- One of two uprights of a square arch on a lifter's main beam. The arch also serves as a vacuum tank at -90 kPa, and each post should add at least 1.2 litres.
- Datum: the beam's top face, on the post's axis. The beam is 70 mm wide and has a 20 mm air hole here.
- The arch's head is a tube 80 mm high and 60 mm wide. Its axis lies 335 mm up, and it meets the post at a square, airtight corner.
- A sliding sleeve on the beam must stop against the post's outer face, 40 mm from the axis.
- Worst load, with the crane on the arch: 4.6 kN of pull and 0.6 kN m at the corner.
- 300 a year.

Air has to pass round the corner and the weld has to be tight, so the post takes the head's own section, 60 x 80 mm, and meets it in a 45° mitre. The two outlines then match all round, and no separate cap is needed. The 80 mm side lies along the beam and puts the outer face where the sleeve stops. But the sleeve's 4 mm top wall slides on the beam's top face, and a plain 3 mm fillet at the post's foot would stop it 3 mm short. So the foot's outer edge has a bevel of 2 mm at 45°. The weld there lies in the groove and is dressed flush with the face. Its throat is then 2 mm, against 2.1 mm for the fillet.

It is S355 tube with a 3 mm wall, sawn square at the foot and slanted at the top, then ground to the bevel. It measures 335 mm on the axis, 375 outside and 295 inside. The inside holds 1.3 litres.

Strength does not decide the wall. The corner moment gives 34 MPa and the pull 6 MPa, about 40 in all. There is nothing to drill, since the foot simply stands round the beam's air hole.

The model, in FreeCAD:

```python
"""Arch post, drawn lying down: its foot is at x = 0 on the post's axis, x runs up the post, and +z is its outer side."""

import math
import FreeCAD as App
import Part
from FreeCAD import Vector

BEAM_H = 70
BEAM_Z = 470
BEAM_TOP = BEAM_Z + BEAM_H / 2
ARCH_W, ARCH_H, ARCH_WALL = 60, 80, 3  # box tube, corner radius two walls
ARCH_Z = 840
FOOT_BEVEL = 2  # at 45 degrees on the foot's outer edge, whose weld is dressed flush: a sleeve stops against that face

x0, x1 = 0, ARCH_Z - BEAM_TOP
end = 45  # along x; the end leans by end degrees with z
spare = 2 * ARCH_H


def rounded_bar(w, h, radius):
    bar = Part.makeBox(x1 - x0 + 2 * spare, w, h, Vector(x0 - spare, -w / 2, -h / 2))
    return bar.makeFillet(radius, [e for e in bar.Edges if e.BoundBox.XLength > 1])


tube = rounded_bar(ARCH_W, ARCH_H, 2 * ARCH_WALL).cut(
    rounded_bar(ARCH_W - 2 * ARCH_WALL, ARCH_H - 2 * ARCH_WALL, ARCH_WALL))

# side view of the sawn length, taller and wider than the tube
reach = ARCH_H
lean = reach * math.tan(math.radians(end))
bevel_z = ARCH_H / 2 - FOOT_BEVEL
side = Part.makePolygon([
    Vector(x0, -ARCH_W, -reach),
    Vector(x1 - lean, -ARCH_W, -reach),
    Vector(x1 + lean, -ARCH_W, reach),
    Vector(x0 + reach - bevel_z, -ARCH_W, reach),  # the bevel
    Vector(x0, -ARCH_W, bevel_z),
    Vector(x0, -ARCH_W, -reach),
])
result = tube.common(Part.Face(side).extrude(Vector(0, 2 * ARCH_W, 0)))
Part.show(result)
```
